This post is the front left corner of a freestanding tea cabinet. Heights are from the floor; other sizes are from the cabinet's front and left faces.

- Front rails: shoulders 35 from the left face. Tenons 19 high, 9.8 thick, 20 long; axis 15 behind the front; centres at 69.5, 334.5, 554.5 and 692.5.
- Side rails: shoulders 45 behind the front. Same tenon size; axis 17.5 from the left face; centres at 69.5 and 692.5.
- Side panel: 9 thick, on the side rails' axis, reaching 7.6 past their shoulders, from 89 to 683 high.
- The cabinet's top rests at 715.
- Foot cap: rectangular tube, 35 x 45 outside, 1 wall, from 2 to 30 high, flush with the post.
- Glide: 5 high, 30 across, held by a central 3 x 16 screw.
- Load: 500 N downward.
- Floors are mopped wet; rooms run from 30 to 70% humidity.
- 300 a year.

Six tenons and a panel meet in one slim post, so the joints decide its inside. It is cherry, 35 x 45 mm with the grain upright, planed and then routed on the CNC.

The mortises are 19.2 x 10 x 21 mm: 0.1 mm a side for the fit and 1 mm at the end for glue. Their corners are cut past square with a 4 mm cutter, so the tenons bear on all four faces. The front rails' mortises lie forward of centre and miss the side rails' by about 3 mm.

The panel groove is 9.6 wide and 8 deep, and ends behind the side rails, out of sight.

The foot starts 5 mm up, on the glide, clear of mop water. It is stepped to 32.4 x 42.4 mm, which leaves 0.3 mm a side for glue in the cap, and its end is chamfered to enter. On the 30 mm glide 500 N gives only 0.7 MPa.

CAD program (OpenSCAD, mm):

```openscad
// Front left post. The origin is at floor level on the post's axis, 17.5 from the cabinet's left face and 22.5 behind its front; x runs right, y back.

$fn = 96;

HEIGHT = 755;
POST_W = 35;
POST_D = 45;
EASE = 1;
RAIL_H = 35;
HEAD_H = 40;
TOP_T = 40;
// undersides of the rails
BOTTOM_Z = 52;
SHELF_Z = 317;
DRAWER_RAIL_Z = 537;
POST_H = HEIGHT - TOP_T;
HEAD_Z = POST_H - HEAD_H;
CAP_H = 30;
// wall, and room a side for glue and swelling
CAP_T = 1;
CAP_GLUE = 0.3;
GLIDE_H = 5;
FIT = 0.2;
END_GAP = 1;
// blind tenons, set toward the outer face
MORTISE = 10;
TENON_W = 19;
TENON_L = 20;
TENON_Y = 7.5;
LEAD_IN = 1.5;
// a mortise's corners are cleared, so that all four faces of its tenon bear
CORNER_R = 2;
CORNER_IN = 1.25;
// plywood is measured over its veneers
PANEL_T = 9;
GROOVE_D = 8;
SHEET_PLAY = 0.6;
SCREW_L = 16;
PILOT_D = 2.1;
EPS = 0.01;

low = BOTTOM_Z + RAIL_H / 2;
high = HEAD_Z + RAIL_H / 2;

// opens at the origin and runs toward -y
module mortise() {
    length = TENON_W + FIT;
    width = MORTISE;
    depth = TENON_L + END_GAP;
    rotate([90, 0, 0])
        translate([0, 0, -EPS])
            linear_extrude(depth + EPS) {
                square([width, length], center = true);
                for (x = [-1, 1], y = [-1, 1])
                    translate([x * (width / 2 - CORNER_IN), y * (length / 2 - CORNER_IN)])
                        circle(r = CORNER_R);
            }
}

// opens at the origin and runs toward -y
module groove(length) {
    slot_l = length + PANEL_T + 2 * END_GAP;
    slot_w = PANEL_T + SHEET_PLAY;
    rotate([90, 0, 0])
        translate([0, 0, -EPS])
            linear_extrude(GROOVE_D + EPS)
                hull()
                    for (y = [-1, 1])
                        translate([0, y * (slot_l - slot_w) / 2])
                            circle(d = slot_w);
}

module foot() {
    w = POST_W - 2 * (CAP_T + CAP_GLUE);
    d = POST_D - 2 * (CAP_T + CAP_GLUE);
    top = CAP_H + EPS;
    hull()
        for (inset = [0, LEAD_IN]) {
            z = GLIDE_H + LEAD_IN - inset;
            translate([-w / 2 + inset, -d / 2 + inset, z])
                cube([w - 2 * inset, d - 2 * inset, top - z]);
        }
}

module post() {
    translate([0, 0, CAP_H])
        linear_extrude(POST_H - CAP_H)
            offset(r = EASE)
                offset(delta = -EASE)
                    square([POST_W, POST_D], center = true);
    foot();
}

module pilot() {
    translate([0, 0, GLIDE_H - EPS])
        cylinder(d = PILOT_D, h = SCREW_L + END_GAP + EPS);
}

difference() {
    post();

    // front rails (bottom, shelf, drawer and head), then side rails
    for (z = [low, SHELF_Z + RAIL_H / 2, DRAWER_RAIL_Z + RAIL_H / 2, high])
        translate([POST_W / 2, -TENON_Y, z])
            rotate([0, 0, -90])
                mortise();
    for (z = [low, high])
        translate([0, POST_D / 2, z])
            mortise();

    translate([0, POST_D / 2, (low + high) / 2])
        groove(high - low);

    pilot();
}
```
